Left half of the gearbox that raises a toy robot's torso; it also carries the shoulders. Datum: hip axis at the gearbox's mid-plane; x left, y back, z up. The right half meets it at x = 0.

- Hip gear journal 8.8, shoulder pin 4 at (y, z) = (13, 84).
- Worm wheel pin 2 at (-11, 14.9), to x = 15; clutch pin 3 at (-20, 1), to x = 17.
- Motor 24.2 across x, 18.3 over its flats, 30.8 long; face centre (-22.6, 30.4), axis rising 73 degrees from the rear; boss 8 on its face, tags at x = -8 and 8 on its far end.
- Two switches, 13 x 6.5 x 5.8, from x = 8.6, plungers toward the hip from -70 and +70 degrees, holes 6.5 apart, 12.9 from the axis.
- Right half's screws at (-13, -18.5), (-2.8, 44.8), (7.1, 71).
- Torso boss at x = 23, (-26, -11), facing back.
- A rod passes at x = 16.5 between hip and shoulder; at the shoulder the room ends at x = 7.5.
- Gear forces 75 N at x = -6, 23 N at x = 6.
- 50,000 a year.

The gears' pins run across the joint, so a half shell with blind seats holds them and the gears load from the open side. I mould it in ABS with 1.6 mm walls and 0.8 mm radii in the corners of the gear room.

The shell is 16.1 mm deep, which leaves 0.4 to the passing rod. The clutch pin is longer than that, so its seat stands out as a boss, away from the rod. The hip bore is 9.0.

Above the gears the case narrows to a 7 mm deep spine with the shoulder pin's bore. Hip and shoulder, 85 mm apart, are then held by one moulding and not by a chain of screws.

Ribs grip the motor at its face and along its flat. Two 1.94 mm pegs locate each switch, which is glued, and a slot behind the hip lets the switches' leads out. Three posts take the joint's screws, and an ear reaches the torso's boss.

The model, in build123d:

```python
"""Lift case left, drawn where it stands in the robot: the hip axis lies at y = 87, z = 138."""

import math
from build123d import *

WALL = 1.6
DRAFT = 1.0
PIN_DRAFT = 0.6  # bosses, ribs and bores
CORNER_R = WALL / 2
SHUT_OFF = 3  # the sides of notches, along which the mould's halves shut on each other
PLAY = 0.2  # on the diameter of a moulded running fit
PILOT_D, CLEAR_D, POST_D, WELL_D = 2.1, 2.9, 5.2, 5.6
SEAT = 1.8  # plastic under a screw's head
HIP = (87, 138)
SHOULDER = (100, 222)
HIP_RANGE = 120  # from robot to car
SIDE = Plane.YZ  # outlines in (y, z), heights along x
FRONT = Plane.XZ  # outlines in (x, z), heights along -y
BOTH = (1, -1)


def polar(radius, angle, about=(0, 0)):
    return about[0] + radius * math.cos(math.radians(angle)), about[1] + radius * math.sin(math.radians(angle))


def bearing(a, b):
    """The direction from a to b, in degrees."""
    return math.degrees(math.atan2(b[1] - a[1], b[0] - a[0]))


def crossing(a, reach_a, b, reach_b, side):
    """The point that lies reach_a from a and reach_b from b, left (1) or right (-1) of the line from a to b."""
    span = math.dist(a, b)
    return polar(reach_a, bearing(a, b) + side * math.degrees(math.acos((span**2 + reach_a**2 - reach_b**2) / (2 * span * reach_a))), a)


def lean(height, draft=DRAFT):
    return abs(height) * math.tan(math.radians(draft))


class Around(list):
    """An outline drawn taut round circles (x, y, r), anticlockwise; a negative r is a hollow."""


def circles_of(outline):
    """Corners (x, y) or (x, y, radius), in either sense, as the circles that the outline runs round."""
    if isinstance(outline, Around):
        return outline
    if sum(a[0] * b[1] - b[0] * a[1] for a, b in zip(outline, [*outline[1:], outline[0]])) < 0:
        outline = outline[::-1]
    circles = []
    for k, (x, y, *radius) in enumerate(outline):
        here = Vector(x, y)
        back, on = ((Vector(*p[:2]) - here).normalized() for p in (outline[k - 1], outline[(k + 1) % len(outline)]))
        r = radius[0] if radius else 0
        centre = here + (back + on) * (r / abs(back.cross(on).Z)) if r else here
        circles.append((centre.X, centre.Y, math.copysign(r, on.cross(back).Z)))
    return circles


def stack(outline, levels, at=Plane.XY):
    """A solid on one outline, through levels (height, inset): drafted walls, chamfers and steps, all planes and cones."""
    circles, normals, faces = circles_of(outline), [], []
    for a, b in zip(circles, [*circles[1:], circles[0]]):
        normals.append(Vector(*polar(1, bearing(a, b) - math.degrees(math.acos((a[2] - b[2]) / math.dist(a[:2], b[:2]))))))
    rings = [[] for _ in levels]
    for k, (x, y, r) in enumerate(circles):
        before, after, way = normals[k - 1], normals[k], math.copysign(1, r)
        turn = way * (way * (bearing((0, 0), tuple(after)) - bearing((0, 0), tuple(before))) % 360)
        is_round = r != 0 and all(way * (r - inset) > 0.05 for _, inset in levels)
        ways = (before, before.rotate(Axis.Z, turn / 2), after) if is_round else ((before + after) / (1 + before.dot(after)),)
        for ring, (z, inset) in zip(rings, levels):
            ring.append([Vector(x, y, z) + w * (r - inset) for w in ways])
        if is_round:
            faces += [Face.revolve(Edge.make_line(a[-1][0], b[-1][0]), abs(turn), Axis((x, y, 0), (0, 0, way))) for a, b in zip(rings, rings[1:])]
    for a, b in zip(rings, rings[1:]):
        faces += [Face(Wire.make_polygon([a[k - 1][-1], a[k][0], b[k][0], b[k - 1][-1]])) for k in range(len(a))]
    for ring in (rings[0], rings[-1]):
        faces.append(Face(Wire([e for k, c in enumerate(ring) for e in [Edge.make_line(ring[k - 1][-1], c[0]), *([Edge.make_three_point_arc(*c)] if len(c) > 1 else [])]])))
    return at * closed(faces)


def closed(faces):
    solid = Solid(Shell(faces)).fix()
    return solid if solid.volume > 0 else Solid(solid.wrapped.Reversed())


def prism(outline, start, end, at=Plane.XY, inset=0, draft=DRAFT, edge=0):
    """A drafted extrusion: full size at start, leaning in toward end, where edge is its chamfer."""
    if not edge:
        return stack(outline, [(start, inset), (end, inset + lean(end - start, draft))], at)
    knee = end - math.copysign(edge, end - start)
    return stack(outline, [(start, inset), (knee, inset + lean(knee - start, draft)), (end, inset + lean(knee - start, draft) + edge)], at)


def tub(outline, rim, floor, inset=0, at=Plane.XY, edge=0):
    """The outside of a shell from its rim to its floor, or with an inset the room in it, which runs past the rim."""
    way = math.copysign(1, floor - rim)
    return prism(outline, rim - way * bool(inset), floor - way * inset, at, inset - lean(bool(inset)), edge=max(edge - 0.6 * inset, 0))


def rounded(solid, radius, way):
    """A tub or a pocket whose floor lies toward way, with a radius on all its sharp edges but those of its rim."""
    rim = solid.faces().sort_by(Axis((0, 0, 0), way))[0].edges()
    return solid.fillet(radius, [edge for edge in sharp_edges(solid) if edge not in rim])


def sharp_edges(solid, least=30, sense=1):
    """The edges over which the solid's skin bends by more than so many degrees: outward (1) or into a hollow (-1)."""
    sides = {}
    for face in solid.faces():
        for edge in face.edges():
            sides.setdefault(edge, []).append((face.normal_at(edge @ 0.5), edge % 0.5))
    return [edge for edge, (a, *b) in sides.items() if b and sense * a[0].cross(b[0][0]).dot(a[1]) > math.sin(math.radians(least))]


def box(x0, x1, y0, y1, r=0):
    return [(x0, y0, r), (x1, y0, r), (x1, y1, r), (x0, y1, r)]


def strip(a, b, width):
    return [polar(width / 2, bearing(a, b) + turn, p) for p, turn in ((a, 90), (a, -90), (b, -90), (b, 90))]


def spun(profile, centre=(0, 0), at=Plane.XY, angle=360):
    """A profile of (r, height) or (r, height, corner radius), turned about the height axis through centre."""
    wire = stack(profile, [(0, 0), (1, 0)]).faces().sort_by(Axis.Z)[0] if any(len(p) > 2 for p in profile) else Face(Wire.make_polygon(profile))
    return at * (Pos(*centre) * Solid.revolve(Plane.XZ * wire, angle, Axis.Z))


def peg(centre, d, start, end, at=Plane.XY, draft=PIN_DRAFT, tip=0):
    """A drafted pin or bore: d across at start, leaning in toward end, where tip is its chamfer."""
    r = d / 2 - lean(end - start, draft)
    return spun([(0, start), (d / 2, start), *([(r, end - math.copysign(tip, end - start))] if tip else []), (r - tip, end), (0, end)], centre, at)


def bore(centre, d, start, end, at=Plane.XY, mouth=0.3, draft=0):
    """A seat with a lead-in at start."""
    way = math.copysign(1, end - start)
    return spun([(0, start - way * 0.01), (d / 2 + mouth, start - way * 0.01), (d / 2, start + way * mouth), (d / 2 - lean(end - start, draft), end), (0, end)], centre, at)


def plus(*solids):
    add(list(solids))


def minus(*solids):
    add(list(solids), mode=Mode.SUBTRACT)


def post(spot, joint, root, at=Plane.XY):
    """A boss for a tapping screw, from its root in the wall up to the joint."""
    return peg(spot, POST_D, joint, root, at, -PIN_DRAFT)


def pilot(spot, joint, floor, at=Plane.XY):
    return bore(spot, PILOT_D, joint, floor, at, draft=0.55)


def well_hole(spot, joint, mouth, at=Plane.XY):
    way = math.copysign(1, mouth - joint)
    seat = joint + way * SEAT
    return spun([(0, joint - way), (CLEAR_D / 2, joint - way), (CLEAR_D / 2, seat), (WELL_D / 2, seat), (WELL_D / 2 + lean(mouth - seat, PIN_DRAFT), mouth), (0, mouth)], spot, at)


GEAR_PIN_D = 2
CLUTCH_PIN_D = 3
HINGE_PIN_D = 4
PIN_PLAY = 0.04  # a gear's pin in its seats
MOTOR_280 = dict(d=24.2, flats=18.3, body=30.8, cap=6, tabs=3.5, shaft=10, boss=8, boss_h=2)
LIMIT_T = 5.8
LIMIT_PITCH = 6.5
LIMIT_FREE = 7.3
MOTOR_SLANT = 73  # the lift motor lies along the chest
WORM_MODULE, WORM_D, WORM_WHEEL = 0.6, 7.2, 40  # one start, lead angle 4.8 degrees: it holds the pose
MID_TEETH, OUT_MODULE, OUT_TEETH, OUT_WIDTH = (11, 44), 0.8, (10, 40), 8
WORM_UP, WORM_OUT, LIFT_FACE = 11, 30.5, 22.5  # worm and motor face, up along the motor and out from the hip
CASE_HALF = 16.1
SPINE_HALF = 7
HIP_HUB_R = 5.4
LOBE_ANGLE = -60
LOBE_LEAD = 10
LIMIT_X = 8.6
LIMIT_ANGLES = {"robot": LOBE_ANGLE - LOBE_LEAD, "car": LOBE_ANGLE + HIP_RANGE + LOBE_LEAD}
STOP_LUG, OVERRUN = 3, 1.5  # the thickness of the hip gear's lug, which meets its stop so many degrees past the robot's pose


def geared(up, out, *radius):
    """A place in the lift gearbox."""
    return (*polar(out, MOTOR_SLANT + 90, polar(up, MOTOR_SLANT, HIP)), *radius)


def geared_box(up0, up1, out0, out1):
    return [geared(up0, out0), geared(up1, out0), geared(up1, out1), geared(up0, out1)]


WORM_WHEEL_AT = geared(WORM_UP, WORM_OUT - (WORM_D + WORM_MODULE * WORM_WHEEL) / 2)
CLUTCH_AT = crossing(HIP, OUT_MODULE * sum(OUT_TEETH) / 2, WORM_WHEEL_AT, WORM_MODULE * sum(MID_TEETH) / 2, 1)
LIFT_MOTOR = Plane((0, *geared(LIFT_FACE, WORM_OUT)), (1, 0, 0), (0, *polar(-1, MOTOR_SLANT)))
CASE_OUTLINE = Around([(*HIP, 19.2), geared(31, 11, 0), geared(55.5, 11, 0), geared(53.5, 39.4, 2), geared(19, 37.4, 4), (*CLUTCH_AT, 16.2), geared(-21.5, 7, 5)])
SPINE_OUTLINE = Around([geared(50, 11.6, 0), (*SHOULDER, 6), geared(50, 21, 0)])
CASE_SCREWS = [geared(-21.5, 7), geared(42, 15.8), geared(70, 14)]
CASE_EARS, EAR_T = {1: (23, 61, 127), -1: (-23, 68, 168)}, 2.2  # screwed to the torso's front


def limit_place(angle):
    """A limit switch, with its plunger pointing at the hip from that direction."""
    return SIDE.location * Pos(*polar(HIP_HUB_R + 0.2 + LIMIT_FREE, angle, HIP), LIMIT_X) * Rot(0, 0, angle + 90)


side = 1

floor = side * (CASE_HALF - WALL)
ear_x, ear_y, ear_z = CASE_EARS[side]
with BuildPart() as case:
    plus(tub(CASE_OUTLINE, 0, side * CASE_HALF, at=SIDE), tub(SPINE_OUTLINE, 0, side * SPINE_HALF, at=SIDE))
    minus(rounded(tub(CASE_OUTLINE, 0, side * CASE_HALF, WALL, SIDE), CORNER_R, (side, 0, 0)), tub([geared(57.5, 13.4), geared(79, 9), geared(79, 17), geared(57.5, 18)], 0, side * (SPINE_HALF - WALL), at=SIDE) & prism(SPINE_OUTLINE, 0, side * 9, SIDE, WALL))
    root = floor + side * 0.1
    plus(prism(geared_box(LIFT_FACE - 1.6, LIFT_FACE - 0.2, 24.5, 40.2), 0, root, SIDE, draft=-PIN_DRAFT), prism(geared_box(28, 54, 20, 21.1), 0, root, SIDE, draft=-PIN_DRAFT))  # the motor's cradle
    minus(peg((0, 0), MOTOR_280["boss"] + 0.1, -1, 3, LIFT_MOTOR, 0), prism(geared_box(51.6, 56.4, WORM_OUT - 4.7, WORM_OUT + 4.7), -side, side * 9.5, SIDE, draft=SHUT_OFF))
    for spot, pin, face, end in ((WORM_WHEEL_AT, GEAR_PIN_D, 9.8 if side > 0 else -12, side * 15.1), (CLUTCH_AT, CLUTCH_PIN_D, *((floor, 17.1) if side > 0 else (-11.3, -15.1)))):
        plus(peg(spot, pin + 2.6, face, root, SIDE, -PIN_DRAFT) if end < CASE_HALF else peg(spot, pin + 3, root, end + 1, SIDE))
        minus(bore(spot, pin + PIN_PLAY, face, end, SIDE))
    minus(bore(HIP, 2 * 4.4 + PLAY, floor, side * 17, SIDE), bore(SHOULDER, HINGE_PIN_D + PLAY, side * SPINE_HALF, -side, SIDE, draft=PIN_DRAFT))
    plus(peg(CASE_SCREWS[0], 7.6, 0, root, SIDE, -PIN_DRAFT), prism(geared_box(40.1, 43.9, 12, 20.5), 0, root, SIDE, draft=-PIN_DRAFT), prism(geared_box(68.3, 71.7, 10.4, 17.8), 0, side * (SPINE_HALF - 1), SIDE, draft=-PIN_DRAFT))  # tie the bosses to the walls
    for spot, depth in zip(CASE_SCREWS, (CASE_HALF, CASE_HALF, SPINE_HALF)):
        if side > 0:
            plus(post(spot, 0, depth - 1, SIDE))
            minus(pilot(spot, 0, max(depth - WALL, 8), SIDE))
        else:
            plus(peg(spot, WELL_D + 2.2, 0, 1 - depth, SIDE, -PIN_DRAFT))
            minus(well_hole(spot, 0, -depth - 1, SIDE))
    plus(prism(box(ear_y, ear_y + EAR_T, ear_z - 2.7, ear_z + 4.2), floor, ear_x + side * 3.5, SIDE, draft=PIN_DRAFT))
    minus(prism(Around([(ear_x, ear_z, CLEAR_D / 2), (ear_x + side * 6, ear_z, CLEAR_D / 2 + 0.2)]), -ear_y + 1, -ear_y - 4, FRONT, draft=0))
    if side > 0:
        for angle in LIMIT_ANGLES.values():
            plus(*[limit_place(angle) * peg((s * LIMIT_PITCH / 2, 0), 1.94, LIMIT_T + 0.2, 1.5, draft=0, tip=0.3) for s in BOTH])
        minus(prism(strip(polar(15, 0, HIP), polar(22, 0, HIP), 4), -1, LIMIT_X, SIDE, draft=SHUT_OFF))  # way for the switches' leads, on the side away from the hip gear's teeth
    else:
        behind = bearing(HIP, WORM_WHEEL_AT)
        plus(prism(Around([(*polar(r, behind, WORM_WHEEL_AT), 1.2) for r in (2.6, 5)]), -1.8, root, SIDE, draft=-PIN_DRAFT))  # sets the worm wheel's end play, clear of the hip gear
        at_stop = SIDE.location * Pos(*HIP) * Rot(0, 0, LOBE_ANGLE - OVERRUN)
        plus(*[at_stop * prism(outline, -OUT_WIDTH - 2.8, root, draft=-PIN_DRAFT) for outline in (box(7.5, 18, -STOP_LUG / 2 - 2, -STOP_LUG / 2 - 0.05), box(10, 11.6, -9, -STOP_LUG / 2 - 1))])  # the hard stop that the gear's lug meets

result = case.part
```
